- Keeps a ball bearing's outer ring in its seat in a robot joint, against 50 N of thrust.
- Seat plate: aluminium, M25 × 0.5 internal thread from station 6.5 to 8.7 (mm along the axis), then a relief of 25.2 mm diameter to 9.7.
- Bearing: front face at 9.5. The outer ring reaches from 21 to 24 mm diameter; what lies inside turns or seals and must stay free.
- A shaft collar of 16.6 mm diameter turns inside.
- A shaft flange of 23.5 mm diameter turns in front, its rear face at 5.2.
- It is fitted from the front before the shaft goes in, and must come out again for a bearing change.
- Gear grease, up to 3,000 rpm next to it.
- 1,000 needed yearly.

The bearing's outer ring is only 1.5 mm wide, so the lock's bore decides whether it clamps the right thing. At 22 mm it presses on the outer ring alone, and clears the shaft's collar by 2.7 mm.

The ring is 3.5 mm long, from the bearing's face forward to station 6. That uses all 2.2 mm of the plate's thread and leaves 0.8 mm to the turning flange. Nothing in the ring's shape stops it from unscrewing toward that flange, so a drop of medium threadlocker goes on the clean thread.

A slot 2 mm wide and 0.8 deep runs across the front face and gives a key two places to grip. The shaft isn't in yet, so a straight blade can reach right across.

7075-T6 grows with the aluminium plate, so heat doesn't change the thread's fit. It is turned from tube, with clamping face, bore and thread in one chucking so that the face is square. The slot is milled, and the ring anodised.

CAD program (build123d, mm):

```python
"""Bearing lock. Screws into the back plate, onto the front bearing's outer ring"""

from build123d import *

EDGE = -0.2  # in an outline, a negative corner is a chamfer and a positive one a radius
LEAD_IN = -0.3
FRONT_BEARING_Z = 9.5
BACK_LIP_D = 22
BACK_NOSE_D = 29
BEARING_LOCK_D, BEARING_LOCK_Z, BEARING_LOCK_SLOT, BEARING_LOCK_SLOT_L = 25, 6, 2, 0.8


def half_section(*outline):
    """The half section of a round piece, from corners (diameter, z) or (diameter, z, corner)."""
    with BuildSketch(Plane.XZ) as sketch:
        with BuildLine():
            Polyline([(p[0] / 2, p[1]) for p in outline], close=True)
        make_face()
        for d, z, corner in (p for p in outline if len(p) == 3):
            vertex = sketch.vertices().sort_by_distance((d / 2, z, 0))[0]
            if corner > 0:
                fillet(vertex, corner)
            else:
                chamfer(vertex, -corner)
    return sketch.sketch


BEARING_LOCK_TURNED = [
    (BACK_LIP_D, BEARING_LOCK_Z, EDGE), (BEARING_LOCK_D, BEARING_LOCK_Z, LEAD_IN), (BEARING_LOCK_D, FRONT_BEARING_Z, LEAD_IN), (BACK_LIP_D, FRONT_BEARING_Z, EDGE)]

with BuildPart() as ring:
    revolve(half_section(*BEARING_LOCK_TURNED), Axis.Z)
    with BuildSketch(Plane.XY.offset(BEARING_LOCK_Z)):
        Rectangle(BACK_NOSE_D, BEARING_LOCK_SLOT)
    extrude(amount=BEARING_LOCK_SLOT_L, mode=Mode.SUBTRACT)

result = ring.part
```
